- Closes the rear of a machine's base, carries the mains inlet, and comes off for service. Yearly need: 300.
- Datum: floor level at the middle of the rear, x right seen from the front, heights up.
- The base is 500 wide and starts at height 40. The underside of its top is at 238.5.
- The top has a lip that hangs down outside the panel to height 215.
- M5 threads in the welded frame: x 0 and ±233, height 59.
- To be mounted: M16 cable gland at (175, 150); snap-in rocker switch with a 19 x 12.7 body at (120, 150); breaker with a 12 mm threaded neck at (175, 185); M5 earth screw at (80, 150).
- Wet cloths and steam; a finger's push on the switch is the only regular load.

A panel that is taken off often should have few screws, and the top's lip can hold the upper edge. So this is a flat sheet, 500 x 190 mm, held by three screws along the bottom.

Its upper edge stands at height 230 and reaches 15 mm up behind the lip. To remove it, one first pulls the mains plug, because the terminals behind the panel stay live with the switch off. Then one takes out the screws, slides the panel down until it is clear of the lip, and swings it away with the switchgear still on it.

The material is 1.5 mm 304, laser-cut with no folds. The cut-outs follow the bought parts with a little play: 16.3 mm for the gland, 12.3 mm for the breaker and 19.2 x 12.9 mm for the rocker. The frame screws get 6.2 mm holes to meet threads that moved in welding.

The earth screw has a hole of its own, so the panel stays earthed when a fitting is changed. The outer edges are broken by 0.3 mm.

The part in OpenSCAD (millimetres):

```openscad
// Back panel.

$fn = 96;

SKIN = 1.5;
CLEAR_5 = 5.5;
WIDE_5 = 6.2;  // clearance holes that meet the threads of a welded frame
EDGE = 0.3;  // break of the cut edges that a hand meets, on pieces too large to tumble
BATTEN = 40;
BASE_W = 500;
BASE_H = 200;
BED_T = 10;
BED_TOP = BATTEN + BED_T;
PANEL_LINE = 9;  // panel screws, from the heel of a rail
FRONT_SCREWS = [-233, 0, 233];
// the top turns down over the back panel
BACK_LIP = 25;
BACK_LAP = 15;
GLAND_X = 175;
ROCKER_X = 120;
INLET_Z = 150;
GLAND_HOLE = 16.3;
ROCKER_HOLE = [19.2, 12.9];
BREAKER_AT = [175, 185];
BREAKER_NECK = 12;
BACK_EARTH = [80, 150];
PANEL_Z = BED_TOP + PANEL_LINE;
PANEL_H = BASE_H - BACK_LIP + BACK_LAP;
eps = 0.01;

// Through holes, square to the sheet
module holes(points, d) {
    for (p = points)
        translate([p[0], p[1], -eps])
            cylinder(d = d, h = SKIN + 2 * eps);
}

// Rectangular sheet with both rims chamfered
module sheet(size) {
    hull() {
        translate([0, 0, SKIN / 2])
            cube([size[0], size[1], SKIN - 2 * EDGE], center = true);
        translate([0, 0, SKIN / 2])
            cube([size[0] - 2 * EDGE, size[1] - 2 * EDGE, SKIN], center = true);
    }
}

// Rectangular opening, flared at both faces of the sheet
module rocker_cutout(size) {
    flare = EDGE + eps;
    translate([0, 0, SKIN / 2]) {
        cube([size[0], size[1], SKIN + 2 * eps], center = true);
        for (side = [0, 1])
            mirror([0, 0, side])
                translate([0, 0, SKIN / 2 - EDGE])
                    linear_extrude(height = flare,
                                   scale = [1 + 2 * flare / size[0], 1 + 2 * flare / size[1]])
                        square(size, center = true);
    }
}

// Drops out from under the top's lip for service; y is the height above the floor
module back_panel() {
    difference() {
        translate([0, BATTEN + PANEL_H / 2, 0])
            sheet([BASE_W, PANEL_H]);
        holes([for (x = FRONT_SCREWS) [x, PANEL_Z]], WIDE_5);
        holes([BACK_EARTH], CLEAR_5);
        holes([[GLAND_X, INLET_Z]], GLAND_HOLE);
        holes([BREAKER_AT], BREAKER_NECK + 0.3);
        translate([ROCKER_X, INLET_Z, 0])
            rocker_cutout(ROCKER_HOLE);
    }
}

back_panel();
```
